This is the face of a walking robot toy, and it is what sells the kit: head, arms, chest and legs, readable from across a classroom. It also ties the frame together at the front.

Heights are from its bottom edge, widths from its centreline. Behind it stand two side plates, 3 mm thick, centred at 12.5 mm each side. Their toes pass forward through its foot, up to 11.8 mm high. Each plate also has a tab, 11 mm wide and upright, centred at 42.8 mm. The roof, 3 mm thick, has a level tab 11 mm wide, centred on the middle line at 78.9 mm. All three tabs are 2.5 mm long and slit for a 2.3 mm screw from the front.

Arms turn past on both sides with their inner faces 33.5 mm from the centre. Total height may be 115 mm. The panel goes on from the front, over the toes. 20,000 a year, no paint budget.

With no money for paint, the drawing has to come from the process. A laser scores lines 0.3 mm deep into 3 mm plywood and then cuts the outline in the same set-up, so the picture always lines up with the edge. Most lines are 0.5 mm wide; the grilles in the eyes are 0.3 mm.

The joints become features. The roof's tab comes through as the mouth, with lips scored round it, and the side plates' toes become the feet. Each leg is 14 mm wide with an open slot 3.2 mm wide and 12 mm high, which leaves 5.4 mm of wood on either side and lets the panel slide on from the front. The tab slots are 3.2 x 11.2 mm.

The figure is 97.5 mm tall and 60 mm across the shoulders. The claws are the widest point at 32 mm from the centre, 1.5 mm inside the turning arms.

The part in build123d (millimetres):

```python
"""Figure."""

from math import sqrt
from build123d import *

PLY = 3
TAB_W = 11
PLAY = 0.2
SIDE_X = 12.5
ROOF_Z = 77.4
TOE_H = 11.8
CHEST_TAB_Z = 42.8
FIGURE_H = 97.5
HEAD_W, CHIN_Z = 35, 69.3
EAR_Z, EAR_H, EAR_W = 86.3, 13.6, 5.5
NECK_W = 24
TORSO_W, HIP_Z, SHOULDER_Z = 44, 28.7, 65.5
SHOULDER_W, ELBOW_Z, WRIST_Z = 60, 50.3, 38
CLAW_X, CLAW_Z, CLAW_D = 27.2, 34.2, 9.6
CLAW_GAP_W, CLAW_GAP_Z = 1.6, 33
LEG_W = 14
KNEE_W, KNEE_H, KNEE_Z = 17.2, 5.4, 16.7
MOUTH_Z = ROOF_Z + PLY / 2
SCORE_W, SCORE_DEPTH = 0.5, 0.3
VISOR_W, VISOR_H, VISOR_Z = 27, 7.4, 89.6
EYE_D, EYE_PITCH = 5, 16
GRILLE_LINES, GRILLE_PITCH, GRILLE_W = 7, 0.6, 0.3
LIPS_W, LIPS_H, TOOTH_X = 17.6, 4.8, 3.2
PANEL_W, PANEL_H, PANEL_Z, PANEL_R = 32.6, 19.4, 49.9, 4
DIAL_X, DIAL_Z, DIAL_DS, HAND_L = -5.3, 49.4, (10.6, 7.4), 3
KNOB_X, KNOB_DS = 7.2, (5.2, 3.6)
KEY_D, KEY_PITCH, KEY_Z = 3.6, 6, 37.4
ON_EDGE = (Align.CENTER, Align.MIN)


def side_slots(y):
    """Cuts from the open sketch the two slots for one pair of the side plates' tabs."""
    with Locations((-SIDE_X, y), (SIDE_X, y)):
        Rectangle(PLY + PLAY, TAB_W + PLAY, mode=Mode.SUBTRACT)


def figure_outline():
    with BuildSketch() as outline:
        for width, low, high in ((HEAD_W, CHIN_Z, FIGURE_H), (NECK_W, SHOULDER_Z, CHIN_Z),
                                 (SHOULDER_W, WRIST_Z, SHOULDER_Z), (TORSO_W, HIP_Z, WRIST_Z)):
            with Locations((0, low)):
                Rectangle(width, high - low, align=ON_EDGE)
        for side in (-1, 1):
            cheek = side * HEAD_W / 2
            with BuildLine():
                ear = ThreePointArc((cheek, EAR_Z - side * EAR_H / 2), (cheek + side * EAR_W, EAR_Z), (cheek, EAR_Z + side * EAR_H / 2))
                Line(ear @ 1, ear @ 0)
            make_face()
        with Locations((-CLAW_X, CLAW_Z), (CLAW_X, CLAW_Z)):
            Circle(CLAW_D / 2)
        with Locations((-CLAW_X, CLAW_GAP_Z), (CLAW_X, CLAW_GAP_Z)):
            Rectangle(CLAW_GAP_W, CLAW_D / 2, align=(Align.CENTER, Align.MAX), mode=Mode.SUBTRACT)
        with Locations((-SIDE_X, 0), (SIDE_X, 0)):
            Rectangle(LEG_W, HIP_Z, align=ON_EDGE)
            with Locations((0, KNEE_Z)):
                SlotOverall(KNEE_W, KNEE_H)
            Rectangle(PLY + PLAY, TOE_H + PLAY, align=ON_EDGE, mode=Mode.SUBTRACT)
        side_slots(CHEST_TAB_Z)
        with Locations((0, MOUTH_Z)):
            Rectangle(TAB_W + PLAY, PLY + PLAY, mode=Mode.SUBTRACT)
    return outline.sketch


def figure_loops():
    """The closed lines that are scored into the figure: visor, eyes, lips, chest panel and its controls."""
    round_ones = [*[(side * EYE_PITCH / 2, VISOR_Z, EYE_D) for side in (-1, 1)],
                  *[(DIAL_X, DIAL_Z, d) for d in DIAL_DS], *[(KNOB_X, DIAL_Z, d) for d in KNOB_DS],
                  *[(k * KEY_PITCH, KEY_Z, KEY_D) for k in (-1, 0, 1)]]
    private = dict(mode=Mode.PRIVATE)
    return [Pos(0, VISOR_Z) * SlotOverall(VISOR_W, VISOR_H, **private),
            Pos(0, MOUTH_Z) * Rectangle(LIPS_W, LIPS_H, **private),
            Pos(0, PANEL_Z) * RectangleRounded(PANEL_W, PANEL_H, PANEL_R, **private),
            *[Pos(x, z) * Circle(d / 2, **private) for x, z, d in round_ones]]


def figure_seams():
    """The straight scored lines, end to end: neck, ears, arms, hips, knees, teeth and the dial's hands."""
    half = [((HEAD_W / 2, EAR_Z - EAR_H / 2), (HEAD_W / 2, EAR_Z + EAR_H / 2)),
            ((TORSO_W / 2, WRIST_Z), (TORSO_W / 2, SHOULDER_Z)),
            *[((TORSO_W / 2, z), (SHOULDER_W / 2, z)) for z in (ELBOW_Z, WRIST_Z)],
            *[((SIDE_X - LEG_W / 2, z), (SIDE_X + LEG_W / 2, z)) for z in (HIP_Z, KNEE_Z + KNEE_H / 2, KNEE_Z - KNEE_H / 2)],
            *[((TOOTH_X, MOUTH_Z + way * PLY / 2), (TOOTH_X, MOUTH_Z + way * LIPS_H / 2)) for way in (-1, 1)]]
    return [*[((-NECK_W / 2, z), (NECK_W / 2, z)) for z in (CHIN_Z, SHOULDER_Z)],
            *[((side * a[0], a[1]), (side * b[0], b[1])) for side in (-1, 1) for a, b in half],
            ((DIAL_X, DIAL_Z + DIAL_DS[1] / 2), (DIAL_X, DIAL_Z)), ((DIAL_X, DIAL_Z), (DIAL_X + HAND_L, DIAL_Z))]


def figure_grilles():
    """The fine lines across both eyes, end to end."""
    rises = [(k - (GRILLE_LINES - 1) / 2) * GRILLE_PITCH for k in range(GRILLE_LINES)]
    chords = [(sqrt((EYE_D / 2) ** 2 - rise ** 2), VISOR_Z + rise) for rise in rises]
    return [((x - half, z), (x + half, z)) for x in (-EYE_PITCH / 2, EYE_PITCH / 2) for half, z in chords]


outline = figure_outline()
grooves = [offset(loop, SCORE_W / 2) - offset(loop, -SCORE_W / 2) for loop in figure_loops()]
for lines, width in ((figure_seams(), SCORE_W), (figure_grilles(), GRILLE_W)):
    grooves += [SlotCenterPoint((Vector(a) + Vector(b)) / 2, b, width) for a, b in lines]
with BuildPart() as figure:
    extrude(outline, amount=PLY, dir=(0, 0, 1))
    with BuildSketch(Plane.XY.offset(PLY)):
        add(grooves)
    extrude(amount=-SCORE_DEPTH, mode=Mode.SUBTRACT)

result = figure.part
```
